On the right side of a tow tractor's rear axle, a tube joins the gearcase to the wheel hub. Distances are along the axle from the tractor's middle. The tube is welded into two flanges whose 60.4 mm sockets have their floors at 244 and 352 mm. A 20 mm saddle plate, welded on at 270 to 290 mm, brings in the tractor's weight. A 32 mm half shaft turns inside, in gear oil.

At worst one tyre, 440 mm out, carries 6 kN. The gearcase also twists the tube with up to 910 N·m, because the left side is much longer and softer. The yearly need is 150.

Sockets and saddle call for a plain 60 mm outside, and the two socket floors for a length of 108 mm. Standard tube sawn square does that without any turning, since the flanges are finished in line after welding. S355 welds well.

What remains to choose is the bore. At 46 mm it leaves 7 mm round the shaft and a 7 mm wall. The section modulus is then 13,900 mm³.

Bending is worst at the saddle's outer face: 6,000 N × 150 mm / 13,900 = 65 MPa. The twist adds 910,000 / 27,800 = 33 MPa of shear. Even if both met in one section, they would make about 87 MPa, a quarter of the yield strength. I keep it that low because the welds, not the plain tube, will limit its life.

The part in CadQuery (millimetres):

```python
"""Right axle tube, along z; z = 0 is its inner end, 244 from the tractor's middle."""

import cadquery as cq

CASE_Y = 150
CASE_OUT = 86
FLANGE_T = 12
TUBE_D = 60
TUBE_BORE = 46
AXLE_END = 360


def tube_span(side):
    return side * CASE_Y + CASE_OUT + FLANGE_T - 4, AXLE_END - FLANGE_T + 4


side = 1

start, end = tube_span(side)
tube = (
    cq.Workplane("XY")
    .circle(TUBE_D / 2)
    .circle(TUBE_BORE / 2)
    .extrude(end - start)
)

result = tube
```
